Four controls sit in a row on the flat deck of a prosthetic forearm, and drips or sweat must not get in round them. One seal is to serve all four. Datum: the forearm's middle line, x from the wrist.

- The deck is a recess from x = -100 to -32, 20 mm wide, with 6 mm corners. Its floor lies 22 mm above the middle line.
- A rocker switch at x = -59.5 snaps into a cutout 19.2 by 12.9 mm. Its bezel is 21 by 15 mm.
- A button at -77.5, a charging socket at -90.8 and a lamp at -41.5 pass through 8.2 mm holes. Their bezels are 10 mm across, and nuts draw them down.
- With all four fitted, the bezels stand 0.8 mm above the deck.
- Fifty a year.

The bezels overlap their holes by only about 1 mm, so four loose rings would be fiddly and easy to misplace. One sheet with four openings locates itself in the recess, and there is at least 3 mm of rubber between any opening and an edge.

I choose EPDM of 40 Shore A, which stands up to water and sweat. The sheet is 1 mm thick. Under bezels 0.8 mm above the deck it is squeezed by a fifth, enough to close on a printed surface without loading the switch's snaps too hard: its bezel bears on 67 mm² of rubber, which takes some 30 N. The common sheet of 60 to 70 Shore A would take two to three times as much, so the soft grade matters.

The outline is 0.5 mm smaller than the recess all round, so the rubber lies flat and doesn't buckle at the edges. The openings match those in the deck, which leaves the bodies free to pass. It is laser-cut from sheet.

The part in build123d (millimetres):

```python
"""Deck gasket. Squeezed under the bezels of all four."""

import cmath
import math
from build123d import *

CONTROLS_X = (-100, -32)
CONTROLS_HALF = 10
CONTROLS_Z = 22
ROCKER_X, ROCKER_CUTOUT, BUTTON_X, JACK_X, LAMP_X, PANEL_HOLE = -59.5, (19.2, 12.9), -77.5, -90.8, -41.5, 8.2
GASKET_T = 1


def xy(point):
    return point.real, point.imag


def band(*wheels, z=0):
    """The face inside a belt laid anticlockwise round wheels (x, y, r); a negative r is a hollow, 0 a sharp corner."""
    wheels = [(complex(x, y), r) for x, y, r in wheels]
    runs = []
    for (p, r), (q, s) in zip(wheels, wheels[1:] + wheels[:1]):
        right = cmath.rect(1, cmath.phase(q - p) - math.asin((s - r) / abs(q - p))) * -1j
        runs.append((p + r * right, q + s * right))
    edges, at = [], lambda p: Vector(p.real, p.imag, z)
    for (centre, r), (before, start), (end, after) in zip(wheels, runs[-1:] + runs, runs):
        if abs(end - start) > 1e-6:
            edges.append(Edge.make_tangent_arc(at(start), Vector(*xy(start - before)), at(end)))
        edges.append(Edge.make_line(at(end), at(after)))
    return Face(Wire(edges))


def outline(corners, inset=0, z=0):
    """A polygon with round corners (x, y, r), anticlockwise, drawn in by inset."""
    points, wheels = [complex(x, y) for x, y, _ in corners], []
    for before, here, after, (*_, r) in zip(points[-1:] + points, points, points[1:] + points[:1], corners):
        come, go = (here - before) / abs(here - before), (after - here) / abs(after - here)
        turn = cmath.phase(go / come)
        r = math.copysign(max(r - math.copysign(1, turn) * inset, 0.3) if r else 0, turn)
        wheels.append((*xy(here + (come + go) / abs(come + go) * 1j * (r + inset) / math.cos(turn / 2)), r))
    return band(*wheels, z=z)


def rectangle(x0, x1, y0, y1, r=0, z=0):
    return outline([(x0, y0, r), (x1, y0, r), (x1, y1, r), (x0, y1, r)], z=z)


def drill(plane, points, d, depth=None):
    """Holes into a plane: through all, or flat-bottomed to a depth."""
    for point in points:
        start = plane.from_local_coords((*point, 0 if depth else 200))
        add(Solid.make_cylinder(d / 2, depth or 400, Plane(start, z_dir=-plane.z_dir)), mode=Mode.SUBTRACT)


def controls(inset, z=0):
    """The outline of the deck for switch, button, lamp and charging socket, drawn in by inset."""
    return rectangle(CONTROLS_X[0] + inset, CONTROLS_X[1] - inset, inset - CONTROLS_HALF, CONTROLS_HALF - inset, 6 - inset, z)


def deck_holes():
    long, wide = ROCKER_CUTOUT
    extrude(rectangle(ROCKER_X - long / 2, ROCKER_X + long / 2, -wide / 2, wide / 2, z=CONTROLS_Z + 2), -7, mode=Mode.SUBTRACT)
    drill(Plane.XY.offset(CONTROLS_Z + 2), [(x, 0) for x in (BUTTON_X, JACK_X, LAMP_X)], PANEL_HOLE, 7)


with BuildPart() as part:
    extrude(controls(0.5, CONTROLS_Z), GASKET_T)
    deck_holes()

result = part.part
```
